A sensor mast on a teaching robot is bolted up from links, two to a robot, so 40,000 a year. Each link takes M4 bolts on an 8 mm grid. With one hole as datum, a neighbour bolts on there and 16 mm along one line; the next bolts on 56 mm from the datum along a second line, which continues the first but is turned by 45 degrees. Every joint has two bolts. Where the two links join each other, the second bolt sits 8 mm to the outside of the turn, 16 mm along the upper link's first line and 40 mm along the lower link's second line. At the bracket on top it sits 8 mm beside the bolt at 56 mm, on the same side. Pupils rebuild the mast in other shapes, so further grid holes are welcome. The arm on top holds 50 g up to 100 mm to the side of the link's plane.

A link that turns a corner in its own plane can stay flat: it is blanked from 2.5 mm 5052-H32 sheet and needs no bend. The long leg runs seven grid steps from the corner hole and the short leg two, at 45 degrees to it.

Two rows of holes, 21 in all, let a joint take two bolts side by side or staggered, so that it can't swivel. The holes are 4.1 mm, with 4.1 mm from hole centre to edge, which makes the legs 16.2 mm wide.

The load bends the plate out of its plane: 0.49 N x 100 mm = 49 N mm. Across two holes the section is 8 x 2.5² / 6 = 8.3 mm³, so the stress is 6 MPa. At the knee two holes leave only about 2 mm between them, so they are pierced in separate strokes.

CAD program (build123d, mm):

```python
"""Cranked plate."""

import math
from build123d import *

GRID = 8
HOLE = 4.2  # passes an M4 screw
CORNER = 2
CRANK_T, CRANK_EDGE, CRANK_ANGLE, CRANK_LONG, CRANK_SHORT = 2.5, 4.1, 45, 7, 2  # legs in grid steps
CRANK_HOLE = 4.1


def sin(degrees):
    return math.sin(math.radians(degrees))


def cos(degrees):
    return math.cos(math.radians(degrees))


def tan(degrees):
    return math.tan(math.radians(degrees))


def rounded(corners):
    """A polygon through corners (x, y) or (x, y, radius)."""
    with BuildSketch() as shape:
        Polygon(*[c[:2] for c in corners], align=None)
        for x, y, *radius in corners:
            if radius:
                fillet(shape.vertices().sort_by_distance((x, y, 0))[0], radius[0])
    return shape.sketch


def grid(xs, ys):
    return [(x, y) for x in xs for y in ys]


def steps(first, last):
    return [GRID * k for k in range(first, last + 1)]


def blank_of(outline, holes=(), windows=()):
    """A flat blank with grid holes (x, y) or (x, y, d) and windows."""
    with BuildSketch() as blank:
        add(rounded(outline))
        for d in {h[2] if len(h) > 2 else HOLE for h in holes}:
            with Locations(*[h[:2] for h in holes if (h[2] if len(h) > 2 else HOLE) == d]):
                Circle(d / 2, mode=Mode.SUBTRACT)
        for window in windows:
            add(rounded(window), mode=Mode.SUBTRACT)
    return blank.sketch


def short_leg(x, y):
    """A point of the cranked plate's short leg, which is turned about the corner hole."""
    return x * cos(CRANK_ANGLE) + y * sin(CRANK_ANGLE), y * cos(CRANK_ANGLE) - x * sin(CRANK_ANGLE)


CRANK_OUT, CRANK_TOP, CRANK_TOE = GRID + CRANK_EDGE, CRANK_LONG * GRID + CRANK_EDGE, -CRANK_SHORT * GRID - CRANK_EDGE
CRANK_OUTLINE = [(CRANK_OUT, CRANK_TOP, CORNER), (-CRANK_EDGE, CRANK_TOP, CORNER), (-CRANK_EDGE, CRANK_EDGE * tan(CRANK_ANGLE / 2), CORNER),
                 (*short_leg(-CRANK_EDGE, CRANK_TOE), CORNER), (*short_leg(CRANK_OUT, CRANK_TOE), CORNER), (CRANK_OUT, -CRANK_OUT * tan(CRANK_ANGLE / 2), CRANK_OUT)]
CRANK_HOLES = [(*at, CRANK_HOLE) for at in grid(steps(0, 1), steps(0, CRANK_LONG)) + [short_leg(x, y) for x, y in grid(steps(0, 1), steps(-CRANK_SHORT, 0)) if x or y]]

with BuildPart() as plate:
    extrude(blank_of(CRANK_OUTLINE, CRANK_HOLES), amount=CRANK_T)

result = plate.part
```
